On a tracked underwater robot, an M12 stud pushes the idler out to tension the track, and its nuts sit between two of these lugs on top of a 45 mm square steel tube. The stud's axis runs along the tube, 21 mm above its top face and over its middle; one lug takes the track's pull of up to 4.2 kN through a 24 mm washer and is backed by two 4 mm ribs, 30 mm high, whose inner faces are 15 mm either side of the middle, while the other stops the nuts when the idler is wound in. The track's guides pass about 86 mm above the tube, everything is welded and works in silty fresh water, and we need 240 a year.

The lug is a small upright that takes 4.2 kN at 21 mm above its weld. I cut it from 10 mm S235 by laser, weld it on and coat it with the frame. At the tube's full width of 45 mm, the bare plate would see 4,200 x 21 / 750 mm³ = 118 MPa at its foot. That is half of yield before the ribs help, so the same piece also serves at the unribbed place.

The hole is 14 mm for the 12 mm stud. The 1 mm all round takes up the scatter of welded lugs, so the stud doesn't bind. The top is 16 mm above the hole's centre, so the 24 mm washer bears on metal all round. The upper corners are rounded to 12 mm, which still leaves the plate higher than the ribs where they meet it.

The part in build123d (millimetres):

```python
"""Tension lug, lying flat: the origin is the hole's centre, y points up and the tube's top face is at y = -21."""

from build123d import *

BEAM_TOP = 202  # underside of the square tube, above the ground
GUIDE = 45
STUD_Z = 268
LUG_T = 10
LUG_W = GUIDE
CLEAR = {3: 3.4, 4: 4.5, 5: 5.5, 8: 9, 10: 11, 12: 13}


def outline(points):
    """A flat outline as (x, y); a third number rounds that corner."""
    with BuildSketch() as flat:
        Polygon(*[p[:2] for p in (points if area(points) > 0 else points[::-1])], align=None)
        for x, y, *radius in points:
            if radius:
                fillet(flat.vertices().sort_by_distance((x, y, 0))[0], radius[0])
    return flat.sketch


def area(points):
    return sum(a[0] * b[1] - b[0] * a[1] for a, b in zip(points, points[1:] + points[:1])) / 2


def plate(points, t, holes=(), windows=()):
    """A flat piece on z = 0, with round holes (x, y, d) and windows."""
    with BuildPart() as part:
        with BuildSketch():
            add(outline(points))
            for x, y, d in holes:
                with Locations((x, y)):
                    Circle(d / 2, mode=Mode.SUBTRACT)
            for window in windows:
                add(outline(window), mode=Mode.SUBTRACT)
        extrude(amount=t)
    return part.part


foot = BEAM_TOP + GUIDE - STUD_Z

result = plate([(-LUG_W / 2, foot), (LUG_W / 2, foot), (LUG_W / 2, 16, 12), (-LUG_W / 2, 16, 12)], LUG_T, [(0, 0, CLEAR[12] + 1)])
```
